Each side of the robot's shoulder has a plastic cover that must keep chips out. Between the cover's rim and the painted casting there is a gap of 2 mm, fixed by a bracket. Fill it.

The datum is the shoulder axis. The rim's outer edge follows two circles joined by straight tangents: radius 107.5 about the axis, and radius 76.5 about a point 65 mm across and 112.6 down. The rim is 3 mm thick, and the casting's flat face reaches just beyond it. Inside the larger circle, hexagonal posts reach out to 101.6 mm from the axis.

The joint doesn't move, but the cover comes off for service and goes back on. The two sides are mirror images. Room temperature, dry, some oil mist. 1,200 a year.

A soft strip suits the gap between a painted face and a moulded rim, which is never quite flat. I use self-adhesive foam sheet, 3 mm thick. The 2 mm gap squeezes it by a third, which takes up waviness without bending the cover.

It is cut as one closed ring on a steel-rule die, so there is no joint to leak at a corner. The outer edge lies 0.3 mm inside the cover's, so nothing shows. The ring is 4.7 mm wide: it covers the 3 mm rim with some room for misplacing, and its inner edge at 102.5 mm still clears the posts.

The adhesive goes to the casting, so the gasket stays there when the cover is removed. The outline is symmetrical about the line through its two centres, so the same gasket, with its adhesive on the same face, also fits the other side: it is only turned by 60° in its own plane.

CAD program (CadQuery, mm):

```python
"""Shoulder gasket."""

import math
import cadquery as cq


def polar(r, angle, about=(0, 0)):
    return about[0] + r * math.cos(math.radians(angle)), about[1] + r * math.sin(math.radians(angle))


FOAM = 1.5  # a gasket's thickness over the gap that it fills
CHEEK_R = 108
NECK_R = 77
NECK_LENGTH = 130
NECK_LEAN = -60
NECK_AT = polar(NECK_LENGTH, NECK_LEAN)
COVER_GAP = 2


def band(inset=0):
    """The outline of a band laid counter-clockwise round the cheek and neck circles."""
    cheek_r, neck_r = CHEEK_R - 0.5 - inset, NECK_R - 0.5 - inset
    spread = math.degrees(math.acos((cheek_r - neck_r) / NECK_LENGTH))
    first, last = NECK_LEAN + spread, NECK_LEAN - spread
    return (
        cq.Workplane("XY")
        .moveTo(*polar(cheek_r, first))
        .threePointArc(polar(cheek_r, NECK_LEAN + 180), polar(cheek_r, last))
        .lineTo(*polar(neck_r, last, NECK_AT))
        .threePointArc(polar(neck_r, NECK_LEAN, NECK_AT), polar(neck_r, first, NECK_AT))
        .close()
    )


width = 5

foam = band(0.3).extrude(FOAM * COVER_GAP).cut(band(width).extrude(FOAM * COVER_GAP))

result = foam
```
